The steering controller of our outdoor robot hangs behind the nose, and it needs a mount that also shields it from stones thrown up ahead.

Datum: the underside of the frame's front cross tube, on the robot's middle plane. The tube is 30 mm square, and the part is welded to it. The controller measures 140 mm across, 60 mm high and 30 mm deep, and weighs 0.4 kg. It goes behind the shield with its middle 35.5 mm below the datum, held by two M5 screws from the front at 110 mm pitch. Its cables leave to the rear, so leave the back open. The shield should reach at least 115 mm below the tube and at least 30 mm past the controller on each side. Make 300 a year.

One folded sheet does both jobs: the face shields the controller and carries it. I use 1.5 mm DC01, laser cut.

The face is 232 mm wide, 46 mm past the controller on each side, and hangs 133.5 mm below the tube. A tongue 208 mm wide runs 19 mm up the tube's front and is welded there. Two 5.5 mm holes at 110 mm pitch take the controller's screws from outside.

A flat sheet hung from its top edge would flap on rough ground. Each side is therefore folded back 25 mm at a 1.5 mm inside radius. These lips stiffen the face over its full height below the tube. As they are shallower than the 30 mm tube, their upper ends stop 0.2 mm under it and are welded to its underside, which braces the face fore and aft. Back and bottom stay open for the cables.

The part in CadQuery (millimetres):

```python
"""Nose box. Origin: the middle of its lower edge, outside. Its face and both lips are welded to the cross tube."""

import cadquery as cq

CLEAR = {3: 3.4, 4: 4.5, 5: 5.5, 6: 6.6, 8: 9, 10: 11}  # clearance holes
DECK_Z, SKIN, SEAM = 469, 1.5, 0.2
TUBE = 30
FRAME_TOP = DECK_Z - SKIN
FRAME_Z, FRAME_UNDER = FRAME_TOP - TUBE / 2, FRAME_TOP - TUBE
NOSE_BOX_Y, NOSE_BOX_Z, NOSE_BOX_LIP = 116, 304, 25  # lip
STEER_BOX_Z, STEER_BOX_PITCH = 402, 110

lip_height = FRAME_UNDER - NOSE_BOX_Z - SEAM
face_height = FRAME_Z - NOSE_BOX_Z + 4
upright = (False, True, False)

# Face and lips, with an inner bend radius of SKIN
inside = (
    cq.Workplane("XY", origin=(SKIN, 0, 0))
    .box(NOSE_BOX_LIP, 2 * (NOSE_BOX_Y - SKIN), lip_height, centered=upright)
    .edges("|Z and <X")
    .fillet(SKIN)
)
box = (
    cq.Workplane("XY")
    .box(NOSE_BOX_LIP, 2 * NOSE_BOX_Y, lip_height, centered=upright)
    .edges("|Z and <X")
    .fillet(2 * SKIN)
    .cut(inside)
)

# The face runs on above the lips, up the cross tube
tongue = cq.Workplane("XY").box(SKIN, 2 * (NOSE_BOX_Y - 12), face_height, centered=upright)

steer_box_holes = (
    cq.Workplane("YZ", origin=(0, 0, STEER_BOX_Z - NOSE_BOX_Z))
    .rarray(STEER_BOX_PITCH, 1, 2, 1)
    .circle(CLEAR[5] / 2)
    .extrude(SKIN)
)

result = box.union(tongue).cut(steer_box_holes)
```
